Centre section of a small servo's case, between cover and cup. Positions in mm: x from the output axis towards the motor, depth from the cover joint.
- Outline 30×10 from x −6.6; cup joint at depth 9.2.
- Four M1.4 screws pass at x −5.3 and 22.1, ±3.65 off centre.
- Cover pocket: R4.55 round x 0 to 16.8. Cup opening: 8.6 wide, x −4.2 to 12.
- Output bearing 3×7×2, top at 2.4.
- Gear pins Ø1.392 at x 5.85 and Ø0.992 at 10.8, tips at 4.4 and 3.7; wheels Ø8.05 and Ø7.15, undersides at 2.3 and 3.0 (above it Ø7.45 at 1.6).
- Motor Ø10 at x 15.3, face at 3.8, nose Ø3.5.
- Sensor Ø8, flats 6.8, boss Ø4.5, face at 5.
- Board tongue 4×0.8 at x 7.4, 1 off centre, 3 deep.
- Stops the output's tab (2 wide, radius 4.1, bottom at 2.2) ±70° from −x; 320 N.
- Rainproof, with silicone sealant in both joints and round the motor; 1,500 yearly.

The motor is as thick as the case, so its Ø10.03 bore must break through both faces. A 3.5 mm window on each side removes the feather edge and leaves 0.3 mm, or 0.14 mm at the lead-in by the cup joint. Walls like that, and bearing and pin bores that must agree, call for milling from solid 6061-T6.

A 0.8 mm lip enters the cover's pocket with 0.03 mm of play. It also raises the two stop faces, so the tab bears over 3 mm of height: 320 N on about 1.5 mm² is 213 MPa, under the alloy's yield of about 275.

The bearing seat is Ø6.99 for a light press, and its shoulder opens to Ø6.2 to clear the inner ring. A 0.08 mm boss round each pin hole takes the gear's thrust.

From below come the sensor's flat-sided pocket, the board's slot and two 1 mm tongues that locate the cup. Five shallow grooves run outside, three of them broken at the windows.

The part in FreeCAD (millimetres):

```python
"""Middle case.

x = 0 is the middle of its length, with the output's axis at x = -8.4. z points up, towards the cover: the cover joint is at z = -8, the cup joint at z = -17.2.
"""

import FreeCAD as App
import Part
from FreeCAD import Vector
from math import cos, radians, sin, sqrt

LENGTH, THICK, CORNER_R = 30, 10, 1
COVER_Z = -8
SEAM_Z = -17.2
GROOVE_Z, GROOVE_PITCH, GROOVES, GROOVE_W, GROOVE_DEEP = -9.2, 1.5, 5, 0.6, 0.15
GROOVE_GAP, GROOVE_CUTTER = 5, 6  # grooves at the window's height run out on either side of it
WINDOW_W = 3.5
WINDOW_TOP_Z = -11.4
WINDOW_CUTTER = 2.5  # the windows run on past the motor's face, half a cutter deep
OUTPUT_X = -8.4
SCREW_PITCH_X, SCREW_PITCH_Y = 27.4, 7.3
SCREW_CLEAR = 1.5
MESHES = {  # distance between centres, width of the wheel
    5: (5.85, 3.1),
    4: (4.95, 1.8),
    3: (4.95, 0.8),
    2: (4.95, 0.5),
    1: (4.5, 0.5)}
WHEEL_GAP, FACE_GAP, END_FLOAT = 0.2, 0.1, 0.02  # with all floats taken up, 0.12 stays between two wheels
THRUST_H = FACE_GAP - END_FLOAT  # each pinion ends in a plain collar, and each pin has a boss in the deck
PIN_A_X = OUTPUT_X + MESHES[5][0]
PIN_B_X = PIN_A_X + MESHES[4][0]
MOTOR_X = PIN_B_X + MESHES[1][0]
BORE_A = 1.4
BORE_B = 1
UPPER_WIDTH = 2.5
LOWER_OUTSIDE, LOWER_WIDTH, LOWER_SHOULDER = 7, 2, 6.2
ROOF = 0.3
RING_RELIEF = 0.1
SEAT_PRESS = 0.01
LOWER_SEAT = LOWER_OUTSIDE - SEAT_PRESS
SEAL_SEAT_H = 0.6
UPPER_TOP_Z = -(ROOF + SEAL_SEAT_H)
CEILING_Z = UPPER_TOP_Z - UPPER_WIDTH
GEAR_TOP_Z = CEILING_Z - FACE_GAP
WHEEL_Z = {n: GEAR_TOP_Z + WHEEL_GAP - sum(WHEEL_GAP + width for k, (_, width) in MESHES.items() if k >= n) for n in MESHES}  # undersides
DECK_A_Z, DECK_B_Z = WHEEL_Z[2] - FACE_GAP, WHEEL_Z[1] - FACE_GAP
LOWER_Z = DECK_A_Z - LOWER_WIDTH
PIN_A, PIN_B = (PIN_A_X, BORE_A, DECK_A_Z, -12.9), (PIN_B_X, BORE_B, DECK_B_Z, -12.2)  # x, bore, deck_z, guide_z
LEAD_IN, THIN_LEAD_IN = 0.3, 0.15  # where a wall is thin, both pieces have half the lead-in
POCKET_R = 4.55
POCKET_END_X = 8.4
THRUST_WALL = 0.35
LIP_H, LIP_PLAY = 0.8, 0.03
LIP_Z = COVER_Z + LIP_H
WELL_R, LOW_WELL_R, STEM_WELL_R = 4.15, 3.7, 3.6
ROOM_W = 8.6
TONGUE_X0, TONGUE_X1, TONGUE_H = -10.4, 1.6, 1
STOP_ANGLE = 70
TAB_W = 2
TRACK_CORNER = 0.5
MOTOR_Z = -11.8
MOTOR_BORE = 10.03
NOSE_HOLE = 3.6
POT_FLATS = 6.8
POT_Z = -13
POT_PLAY = 0.1
POT_POCKET_D = 8.6
POT_BOSS_D = 4.5
CORE_D = 1.2
BOARD_X1 = 1
BOARD_T = 0.8
BOARD_TONGUE_W = 4
BOARD_SLOT_L, BOARD_SLOT_W, BOARD_SLOT_DEEP = 4.5, 1, 3
BOARD_SLOT_X = BOARD_X1 - BOARD_TONGUE_W / 2
BOARD_FRONT_Y = -CORE_D / 2
BOARD_Y = BOARD_FRONT_Y - BOARD_T / 2
SCREWS = [(i * SCREW_PITCH_X / 2, j * SCREW_PITCH_Y / 2) for i in (-1, 1) for j in (-1, 1)]
GROOVE_LEVELS = [GROOVE_Z - k * GROOVE_PITCH for k in range(GROOVES)]
GROOVE_RUN_OUT = sqrt(GROOVE_DEEP * (GROOVE_CUTTER - GROOVE_DEEP))


def up(height):
    return Vector(0, 0, height)


def polar(r, angle):
    return r * cos(angle), r * sin(angle)


def edges_at(part, z):
    return [e for e in part.Edges if all(abs(v.Z - z) < 1e-4 for v in e.Vertexes)]


def arc(x, y, z, r, start, end):
    """Three points of an arc about (x, y), between two angles in degrees."""
    points = []
    for angle in (start, (start + end) / 2, end):
        dx, dy = polar(r, radians(angle))
        points.append(Vector(x + dx, y + dy, z))
    return points


def profile(*parts):
    """A face bounded by arcs (three points) and corners (one point), with straight lines between them."""
    edges = []
    for part, following in zip(parts, parts[1:] + parts[:1]):
        if len(part) == 3:
            edges.append(Part.Arc(*part).toShape())
        edges.append(Part.makeLine(part[-1], following[0]))
    return Part.Face(Part.Wire(edges))


def rounded_rectangle(z, length, width, r):
    x, y = length / 2 - r, width / 2 - r
    return profile(arc(x, y, z, r, 0, 90), arc(-x, y, z, r, 90, 180),
                   arc(-x, -y, z, r, 180, 270), arc(x, -y, z, r, 270, 360))


def slot(x, y, z, length, width):
    """A slot along x with its middle at (x, y); the length is overall."""
    r, half = width / 2, (length - width) / 2
    return profile(arc(x + half, y, z, r, -90, 90), arc(x - half, y, z, r, 90, 270))


def pocket_sketch(z, radius, x0=OUTPUT_X):
    """The gear pocket's outline, and that of the lip and the well which follow it."""
    return slot((x0 + POCKET_END_X) / 2, 0, z, POCKET_END_X - x0 + 2 * radius, 2 * radius)


def stop_sweep(z0, z1):
    """The wedge that the stop tab sweeps: its flanks are the two stop faces."""
    angle = radians(STOP_ANGLE)
    apex, (x, y) = OUTPUT_X + TAB_W / 2 / sin(angle), polar(THICK, angle)
    corners = [(apex, 0), (apex - x, y), (apex - THICK, 0), (apex - x, -y), (apex, 0)]
    return Part.Face(Part.makePolygon([Vector(px, py, z0) for px, py in corners])).extrude(up(z1 - z0))


def groove_end(z, side):
    """A broken groove's part round one end of the case, up to where the saw runs out beside the window."""
    x = side * MOTOR_X + GROOVE_GAP / 2 + GROOVE_RUN_OUT
    saw_r, corner_r = GROOVE_CUTTER / 2, CORNER_R - GROOVE_DEEP
    saw_y = THICK / 2 - GROOVE_DEEP + saw_r
    corner_x, corner_y = LENGTH / 2 - CORNER_R, THICK / 2 - CORNER_R
    outside_x = (LENGTH + 1) / 2
    face = profile(arc(x, saw_y, z, saw_r, 180, 270),
                   arc(corner_x, corner_y, z, corner_r, 90, 0),
                   arc(corner_x, -corner_y, z, corner_r, 0, -90),
                   arc(x, -saw_y, z, saw_r, 90, 180),
                   [Vector(outside_x, -saw_y, z)], [Vector(outside_x, saw_y, z)])
    end = face.extrude(up(GROOVE_W))
    if side < 0:
        end.rotate(Vector(0, 0, 0), Vector(0, 0, 1), 180)
    return end


def groove(z, broken):
    """What the slitting saw takes at one groove's level."""
    z0 = z - GROOVE_W / 2
    if broken:
        return [groove_end(z0, -1), groove_end(z0, 1)]
    around = Part.makeBox(LENGTH + 1, THICK + 1, GROOVE_W, Vector(-(LENGTH + 1) / 2, -(THICK + 1) / 2, z0))
    core = rounded_rectangle(z0, LENGTH - 2 * GROOVE_DEEP, THICK - 2 * GROOVE_DEEP, CORNER_R - GROOVE_DEEP)
    return [around.cut(core.extrude(up(GROOVE_W)))]


def motor_bore(z0, z1):
    """The motor's bore between two heights, open to both faces, with its lead-in at the seam."""
    bore = Part.makeCylinder(MOTOR_BORE / 2, z1 - z0, Vector(MOTOR_X, 0, z0))
    windows = Part.makeBox(WINDOW_W, THICK + 1, z1 - z0, Vector(MOTOR_X - WINDOW_W / 2, -(THICK + 1) / 2, z0))
    lead_in = Part.makeCone(MOTOR_BORE / 2 + THIN_LEAD_IN, MOTOR_BORE / 2 + THIN_LEAD_IN - 1, 1, Vector(MOTOR_X, 0, SEAM_Z))
    return bore.fuse(windows).fuse(lead_in)


case = rounded_rectangle(SEAM_Z, LENGTH, THICK, CORNER_R).extrude(up(COVER_Z - SEAM_Z))
for z in GROOVE_LEVELS:
    for piece in groove(z, z < WINDOW_TOP_Z):
        case = case.cut(piece)

# lip for the cover, which ends in the two stop faces
lip = pocket_sketch(COVER_Z, POCKET_R - LIP_PLAY).extrude(up(LIP_H))
lip = lip.cut(stop_sweep(COVER_Z - 1, LIP_Z + 1))
lip = lip.makeChamfer(THIN_LEAD_IN, edges_at(lip, LIP_Z))
case = case.fuse(lip).removeSplitter()

# the stop tab's track
track = Part.makeCylinder(POCKET_R, COVER_Z - DECK_A_Z, Vector(OUTPUT_X, 0, DECK_A_Z))
track = track.common(stop_sweep(DECK_A_Z, COVER_Z))
track = track.makeFillet(TRACK_CORNER, [e for e in track.Edges if abs(e.CenterOfMass.y) > STEM_WELL_R])
case = case.cut(track)

# gear well on two levels, with a thrust boss and a guide hole for each pin
case = case.cut(pocket_sketch(DECK_A_Z, WELL_R, PIN_A_X).extrude(up(LIP_Z - DECK_A_Z)))
case = case.cut(Part.makeCylinder(LOW_WELL_R, DECK_A_Z - DECK_B_Z, Vector(PIN_B_X, 0, DECK_B_Z)))
for x, bore, deck_z, guide_z in (PIN_A, PIN_B):
    top_z = deck_z + THRUST_H
    boss = Part.makeCylinder(bore / 2 + THRUST_WALL, THRUST_H, Vector(x, 0, deck_z))
    guide = Part.makeCylinder(bore / 2, top_z - guide_z, Vector(x, 0, guide_z))
    countersink = Part.makeCone(bore / 2, bore / 2 + THIN_LEAD_IN, THIN_LEAD_IN, Vector(x, 0, top_z - THIN_LEAD_IN))
    case = case.fuse(boss).removeSplitter().cut(guide).cut(countersink)

# well of the stem, which leads into the lower bearing's seat, relief, and the potentiometer's pilot
seat, relief_z, pilot = LOWER_SEAT / 2, LOWER_Z - RING_RELIEF, (POT_BOSS_D + POT_PLAY) / 2
stem = [(0, LIP_Z), (0, POT_Z), (pilot + THIN_LEAD_IN, POT_Z), (pilot, POT_Z + THIN_LEAD_IN), (pilot, relief_z),
        (LOWER_SHOULDER / 2, relief_z), (LOWER_SHOULDER / 2, LOWER_Z), (seat, LOWER_Z), (seat, DECK_A_Z - STEM_WELL_R + seat),
        (STEM_WELL_R, DECK_A_Z), (STEM_WELL_R, LIP_Z), (0, LIP_Z)]
stem_face = Part.Face(Part.makePolygon([Vector(OUTPUT_X + r, 0, z) for r, z in stem]))
case = case.cut(stem_face.revolve(Vector(OUTPUT_X, 0, 0), Vector(0, 0, 1), 360))

# tongues for the cup, between which the potentiometer enters its pocket
tongue_y0, tongue_y1 = (POT_FLATS + POT_PLAY) / 2, ROOM_W / 2 - LIP_PLAY
for y in (tongue_y0, -tongue_y1):
    tongue = Part.makeBox(TONGUE_X1 - TONGUE_X0, tongue_y1 - tongue_y0, TONGUE_H, Vector(TONGUE_X0, y, SEAM_Z - TONGUE_H))
    tongue = tongue.makeChamfer(LEAD_IN, edges_at(tongue, SEAM_Z - TONGUE_H))
    case = case.fuse(tongue)
case = case.removeSplitter()
pot_pocket = Part.makeCylinder(POT_POCKET_D / 2, POT_Z - SEAM_Z, Vector(OUTPUT_X, 0, SEAM_Z))
pot_flats = Part.makeBox(THICK, POT_FLATS + POT_PLAY, POT_Z - SEAM_Z, Vector(OUTPUT_X - THICK / 2, -tongue_y0, SEAM_Z))
case = case.cut(pot_pocket.common(pot_flats))

# slot for the board's tongue
case = case.cut(slot(BOARD_SLOT_X, BOARD_Y, SEAM_Z, BOARD_SLOT_L, BOARD_SLOT_W).extrude(up(BOARD_SLOT_DEEP)))
slot_mouth = slot(BOARD_SLOT_X, BOARD_Y, SEAM_Z, BOARD_SLOT_L + 2 * LEAD_IN, BOARD_SLOT_W + 2 * LEAD_IN)
slot_neck = slot(BOARD_SLOT_X, BOARD_Y, SEAM_Z + LEAD_IN, BOARD_SLOT_L, BOARD_SLOT_W)
case = case.cut(Part.makeLoft([slot_mouth.OuterWire, slot_neck.OuterWire], True, True))

# motor bore, the windows' upper ends and the pilot for the motor's nose
case = case.cut(motor_bore(SEAM_Z, MOTOR_Z))
for y in (-THICK / 2, THICK / 2):
    case = case.cut(slot(MOTOR_X, y, MOTOR_Z, WINDOW_W, WINDOW_CUTTER).extrude(up(WINDOW_TOP_Z - MOTOR_Z)))
case = case.cut(Part.makeCylinder(NOSE_HOLE / 2, LIP_Z - SEAM_Z, Vector(MOTOR_X, 0, SEAM_Z)))
for x, y in SCREWS:
    case = case.cut(Part.makeCylinder(SCREW_CLEAR / 2, LIP_Z - SEAM_Z, Vector(x, y, SEAM_Z)))

result = case.removeSplitter()
Part.show(result)
```
